Please design the pivot pin for the ankle of a prosthetic foot. The fork that it crosses is 38 mm wide outside and 25.2 mm inside, with 12 H7 holes in both cheeks. Between the cheeks sit two PTFE-lined bushes of 12 mm bore, their centres 8 mm either side of the middle.

The pin should turn with the fork and rub only in the bushes. It carries up to 6.4 kN at push-off and rocks up to 20° at each step, for millions of steps, in a place that gets wet. There is 8 mm of room beyond each cheek. It must go in from one side and come out again for new bushes. Mass counts. We need 1,000 a year.

Half the load, 3.2 kN, acts over 7.8 mm from the middle of a bush to the middle of a cheek, which is 25 N m. A pin of 12 mm with an 8.5 mm bore sees about 200 MPa, so the hollow saves mass at little risk.

Stainless 420 stands the wet. It is turned, hardened and tempered tough, and the journal is ground 0.03 mm under 12 mm for the bushes. A 1 mm relief under the head gives the grinding wheel its run-out.

The head is 16 mm across and 2.5 mm thick. The shank is 37.9 mm long, 0.1 mm less than the fork, so a screw and washer at the far end clamp the fork and not the pin's own end. The bore stops short to leave 8 mm for an M5 thread. A 2 mm slot across the head takes a screwdriver while that screw is tightened.

The model, in CadQuery:

```python
"""Axle."""

import cadquery as cq

AXLE_D, AXLE_PLAY, AXLE_HEAD_D, AXLE_HEAD_T = 12, 0.03, 16, 2.5  # ground to f7 for the bushes
AXLE_RELIEF_D, AXLE_RELIEF_L, AXLE_SLOT_W, AXLE_SLOT_DEEP = 11.5, 1, 2, 1.2  # a screwdriver holds the axle while its screw is tightened
AXLE_BORE_D, AXLE_SCREW_D, AXLE_THREAD_L, AXLE_CLAMP = 8.5, 5, 8, 0.1
LEAD_IN = 0.5
BLOCK_W = 38
AXLE_L = BLOCK_W - AXLE_CLAMP

slot = (
    cq.Workplane("XY")
    .box(2 * AXLE_HEAD_D, AXLE_SLOT_W, AXLE_HEAD_T, centered=(True, True, False))
    .translate((0, 0, AXLE_SLOT_DEEP - 2 * AXLE_HEAD_T))
)

axle = (
    cq.Workplane("XY", origin=(0, 0, -AXLE_HEAD_T))
    .circle(AXLE_HEAD_D / 2)
    .extrude(AXLE_HEAD_T)
    .faces(">Z")
    .workplane()
    .circle(AXLE_RELIEF_D / 2)
    .extrude(AXLE_RELIEF_L)
    .faces(">Z")
    .workplane()
    .circle((AXLE_D - AXLE_PLAY) / 2)
    .extrude(AXLE_L - AXLE_RELIEF_L)
    .faces("<Z or >Z")
    .edges()
    .chamfer(LEAD_IN)
    .cut(slot)
    .faces("<Z")
    .workplane()
    .cboreHole(AXLE_SCREW_D, AXLE_BORE_D, AXLE_HEAD_T + AXLE_L - AXLE_THREAD_L)
)

result = axle
```
